- Holds a small air pump by its motor in a plastic housing and keeps its vibration out of the walls.
- Datum: the motor's axis (y), at the middle of the held length.
- The motor can is 29 mm across, from y = -24 to +20; a wider pump head follows. The pump weighs 135 g and must not creep endwise in any position.
- Four housing bosses, 5.8 mm across, stand at x = ±22, y = ±11, their tops 1.5 mm above the axis. Each takes a screw with an 8 mm flange. Ribs round them end 2 mm below the axis.
- A temperature sensor, 4 wide, 2.5 high and 9 long, must be pressed on the can's underside from the rear.
- Cooling slots lie in the floor from y = -4 to +16. The floor is 23 mm below the axis, and a circuit board 19 mm above.
- The can may reach 70 °C. 36,000 a year.

Rubber does the gripping and the damping in one piece. The bore is 27.4 mm, stretched 6% over the 29 mm can. I estimate 29 N of endwise grip, against a pump weight of 1.3 N, so no end stop is needed.

Two ears, 4 mm thick, rest on the ribs. The bosses pass through 5.9 mm holes, and the screw flanges seat on the boss tops. That squeezes the ears to 3.5 mm whatever the screw torque, and no screw clamps the pump hard to the housing. The stretch spreads the ears by up to 0.8 mm a side, so they are pressed back over the bosses.

Windows of 22 x 14 mm above and below bare the can to the air from the floor slots. Behind the lower window a groove takes the sensor. It is 0.3 mm shallower than the sensor, so the rubber presses it on the can.

The sleeve is moulded round a mandrel that forms bore and groove and draws out along the axis.

CAD program (CadQuery, mm):

```python
"""Pump sleeve."""

import cadquery as cq

BOSS_D = 5.8
MOTOR_D = 29
SLEEVE_L = 32
SLEEVE_T = 2.5
SLEEVE_GRIP = 0.8
SLEEVE_WINDOW = (22, 14)  # above and below, the can lies bare
PROBE_W = 4
PROBE_T = 2.5
PROBE_GRIP = 0.3
EAR_T = 4
EAR_SCREWS = (22, 11)


def sleeve_bore(reach=SLEEVE_L):
    """It grips the motor's can, and has a groove for the thermistor."""
    depth = MOTOR_D / 2 + PROBE_T - SLEEVE_GRIP - PROBE_GRIP
    groove = (
        cq.Workplane("XY", origin=(0, -reach, -depth))
        .box(PROBE_W, reach - SLEEVE_WINDOW[1] / 2, depth, centered=(True, False, False))
    )
    return cq.Workplane("XZ").circle(MOTOR_D / 2 - SLEEVE_GRIP).extrude(reach, both=True).union(groove)


ears = (
    cq.Workplane("XY")
    .box(2 * EAR_SCREWS[0] + 10, SLEEVE_L - 0.4, EAR_T)
    .edges("|Z")
    .fillet(4.5)
    .faces(">Z")
    .workplane(origin=(0, 0, 0))
    .rarray(2 * EAR_SCREWS[0], 2 * EAR_SCREWS[1], 2, 2)
    .hole(BOSS_D + 0.1)
)

probe_height = MOTOR_D / 2 + PROBE_T + SLEEVE_T
probe_pad = (
    cq.Workplane("XY", origin=(0, -SLEEVE_L / 2, -probe_height))
    .box(
        PROBE_W + 2 * SLEEVE_T,
        (SLEEVE_L - SLEEVE_WINDOW[1]) / 2,
        probe_height,
        centered=(True, False, False),
    )
)

window = cq.Workplane("XY").box(*SLEEVE_WINDOW, 2 * MOTOR_D).edges("|Z").fillet(2)

sleeve = (
    cq.Workplane("XZ")
    .circle(MOTOR_D / 2 + SLEEVE_T)
    .extrude(SLEEVE_L / 2, both=True)
    .union(ears)
    .union(probe_pad)
    .cut(window)
    .cut(sleeve_bore())
)

result = sleeve
```
